Thirty times a year we need the upright that guides a vertical slide and holds its screw drive; heights run from its foot, depth backwards from the rails' seat. Two 7 mm rails, 134 mm long, with M2 screws every 15 mm from 9 mm up, stand 32.3 mm either side of centre, and the screw's axis lies 8 mm deep between them. The drive's bracket bears at 20 mm depth with M3 screws 16.5 mm either side, 57 and 77 mm up, and 4 mm dowels midway between them, 67 mm up; above 86.5 mm bracket and motor fill a 42 mm square round the screw's axis, with the bracket's lower side edges bevelled 3 mm. Below, a 72 mm wide plate offers M4 screws at ±27 mm, 7 mm deep, and ±23.5 mm, 22 mm deep, and takes 3 mm dowels at ±28 mm, 14.5 mm deep; two springs hook in at ±17 mm, 4.5 mm up, and two limit sensors sit on the right side, 46 and 95 mm up and 6.5 mm deep, each on two M2 screws 14.5 mm apart, one above the other. A cable clip's M4 screw enters the back 12 mm right of centre, 37 mm up. The slide pulls down with 90 N, 35 mm in front of the rails' seat, the drive can stall at 930 N, and the screw must be greased in place.

Rails and drive must stay parallel, so one piece holds both, and their seats are milled in one set-up. Aluminium 6061 keeps it light; at 30 a year a casting would not repay its pattern.

The section is a U, open to the front. Its channel is 43 mm wide and clears the 42 mm motor by 0.5 mm each side. The back wall is 7 mm thick and takes the bracket's screws in through threads. It ends at 85.5 mm, because bracket and motor reach further back than the 27 mm deep body.

Beside each rail seat stands a 1 mm high edge. The rail is pushed against it while its M2 screws are tightened, which sets both rails parallel.

Two ledges at the foot take the springs' pins. A 24 × 18 mm window in the back wall lets grease reach the screw. The foot is pinned as well as screwed, so the body returns to its place.

CAD program (CadQuery, mm):

```python
"""Stage body. The solid's origin lies at the foot, on the centre line, in the plane of the rails' seat: x right, y back, z up.

The constants count from a point 35 in front of that seat and 10 below the foot, and BODY_AT takes this off again;
only the bracket's own (UPRIGHT_Y1, BRACKET_SCREW_Z, BRACKET_DOWEL_Z) count from LIFT_Y and MOTOR_Z."""

import math
import cadquery as cq

LEFT = (-1, 0, 0)
FORTH = (0, -1, 0)
BACK = (0, 1, 0)
UP = (0, 0, 1)
SIDES = (-1, 1)
PITCH = {2: 0.4, 2.5: 0.45, 3: 0.5, 4: 0.7}
DOWEL_D = 3
DOWEL_HOLE = 6
PULL_DOWEL_D = 4
TIGHT = -0.02
DOWEL_TIGHT = DOWEL_D + TIGHT
DATUM_H = 1
R_LARGE = 5.5
PLATE_LOW, PLATE_T, PLATE_HALF = 1, 9, 36
PLATE_TOP = PLATE_LOW + PLATE_T
WELL_HALF = 12
LIFT_Y = 43
MOTOR_Z = 107.5
UPRIGHT_Y1 = 12
BRACKET_SCREW_X, BRACKET_SCREW_Z, BRACKET_DOWEL_Z = 16.5, (-20.5, -40.5), -30.5
RAIL_X = 32.3
RAIL_SEAT_Y = 35
RAIL_LOW = 10.5
RAIL_TOP_HOLE = 139
RAIL_PITCH = 15
RAIL_W = 7
BODY_H, BODY_SIDE, BODY_DEPTH, BODY_BEVEL = 135, 11.5, 27, 30
CHANNEL_HALF, NOTCH_Z = 21.5, 95.5
HATCH_HALF, HATCH_Z = 12, (22, 40)  # for greasing the screw
LEDGE_Y, LEDGE_TOP = 43, 19
BODY_SCREWS, BODY_DOWEL = ((27, 42), (23.5, 57)), (28, 49.5)
FORK_Y = 41.5
FORK_Z = (56, 105)
FORK_HOLES = 14.5
LIFT_SPRING_X = 17
LIFT_SPRING_Z = 14.5
ANCHOR_IN = 6.5
CLIP_D = 8
CLIP_AT = (0, 47)
CLIP_LEG = 8
BODY_AT = (0, RAIL_SEAT_Y, PLATE_TOP)
BODY_REAR = RAIL_SEAT_Y + BODY_DEPTH
CHANNEL_Y = LIFT_Y + UPRIGHT_Y1


class Holes:
    """A pattern of like holes: their mouths, the way they are drilled, and their sizes."""

    def __init__(self, name, mouths, way, d, depth, thread=0, thread_depth=0):
        self.name = name
        self.mouths = mouths
        self.way = way
        self.d = d
        self.depth = depth
        self.thread = thread
        self.thread_depth = thread_depth


def local(origin, *points):
    return [tuple(round(v - o, 3) for v, o in zip(point, origin)) for point in points]


def table(origin, *patterns):
    """The hole table of a piece, moved to its own origin."""
    for h in patterns:
        h.mouths = local(origin, *h.mouths)
    return {h.name: h for h in patterns}


def tapped(name, mouths, way, m, depth, through=False):
    core_depth = depth if through else round(depth + 1.5 * PITCH[m] + 0.1, 1)
    return Holes(name, mouths, way, m - PITCH[m], core_depth, m, depth)


def drill(part, holes):
    """Cuts a hole table into the part."""
    for h in holes.values():
        plane = cq.Plane(origin=h.mouths[0], normal=h.way)
        spots = [plane.toLocalCoords(cq.Vector(*mouth)).toTuple()[:2] for mouth in h.mouths]
        for d, depth in ((h.d, h.depth), (h.thread, h.thread_depth)):
            if d:
                part = part.cut(cq.Workplane(plane).pushPoints(spots).circle(d / 2).extrude(depth))
    return part


def block(half, y, low, high):
    """A block across the centre line, from y toward the front."""
    return cq.Workplane("XZ", origin=local(BODY_AT, (0, y, low))[0]).box(
        2 * half, high - low, BODY_DEPTH, centered=(True, False, False)
    )


BODY_FEET = [(s * x, y) for x, y in BODY_SCREWS for s in SIDES]
BODY_PINS = [(s * BODY_DOWEL[0], BODY_DOWEL[1]) for s in SIDES]
BRACKET_SCREWS = [(s * BRACKET_SCREW_X, z) for z in BRACKET_SCREW_Z for s in SIDES]
RAIL_HOLES = [RAIL_TOP_HOLE - k * RAIL_PITCH for k in range(int((RAIL_TOP_HOLE - RAIL_LOW) // RAIL_PITCH) + 1)]
BODY_HOLES = table(
    BODY_AT,
    tapped("rail screws", [(s * RAIL_X, RAIL_SEAT_Y, z) for s in SIDES for z in RAIL_HOLES], BACK, 2, 4.1),
    tapped("bracket screws", [(x, CHANNEL_Y, MOTOR_Z + z) for x, z in BRACKET_SCREWS], BACK, 3, BODY_REAR - CHANNEL_Y, True),
    Holes("bracket dowels", [(s * BRACKET_SCREW_X, CHANNEL_Y, MOTOR_Z + BRACKET_DOWEL_Z) for s in SIDES], BACK, PULL_DOWEL_D + TIGHT, BODY_REAR - CHANNEL_Y),
    Holes("anchors", [(s * LIFT_SPRING_X, LEDGE_Y, LIFT_SPRING_Z) for s in SIDES], BACK, DOWEL_D, ANCHOR_IN),
    tapped("clip screw", [(CLIP_AT[0] + CLIP_D / 2 + CLIP_LEG, BODY_REAR, CLIP_AT[1])], FORTH, 4, BODY_REAR - CHANNEL_Y, True),
    tapped("foot screws", [(x, y, PLATE_TOP) for x, y in BODY_FEET], UP, 4, 9),
    Holes("foot dowels", [(x, y, PLATE_TOP) for x, y in BODY_PINS], UP, DOWEL_TIGHT, DOWEL_HOLE),
    tapped("barrier screws", [(PLATE_HALF, FORK_Y, z + s * FORK_HOLES / 2) for z in FORK_Z for s in SIDES], LEFT, 2, 4.5),
)

back_half = PLATE_HALF - (BODY_DEPTH - BODY_SIDE) * math.tan(math.radians(BODY_BEVEL))
top = PLATE_TOP + BODY_H

channel = block(CHANNEL_HALF, CHANNEL_Y, LEDGE_TOP, top).edges("|Y").edges("<Z").fillet(R_LARGE)
well = block(WELL_HALF, CHANNEL_Y, PLATE_TOP, top)
notch = block(CHANNEL_HALF, BODY_REAR, NOTCH_Z, top).edges("|Y").edges("<Z").fillet(R_LARGE)
hatch = block(HATCH_HALF, BODY_REAR, *HATCH_Z).edges("|Y").fillet(R_LARGE)

# the rails' reference edges
datum_w = RAIL_X - RAIL_W / 2 - CHANNEL_HALF
datums = (
    cq.Workplane("XY")
    .pushPoints([(s * (CHANNEL_HALF + datum_w / 2), -DATUM_H) for s in SIDES])
    .box(datum_w, DATUM_H, BODY_H, centered=(True, False, False))
)

body = (
    cq.Workplane("XY")
    .polyline([
        (PLATE_HALF, 0), (PLATE_HALF, BODY_SIDE), (back_half, BODY_DEPTH),
        (-back_half, BODY_DEPTH), (-PLATE_HALF, BODY_SIDE), (-PLATE_HALF, 0),
    ])
    .close()
    .extrude(BODY_H)
    .cut(block(CHANNEL_HALF, LEDGE_Y, PLATE_TOP, top))
    .cut(channel)
    .cut(well)
    .cut(notch)
    .cut(hatch)
    .union(datums)
)

result = drill(body, BODY_HOLES)
```
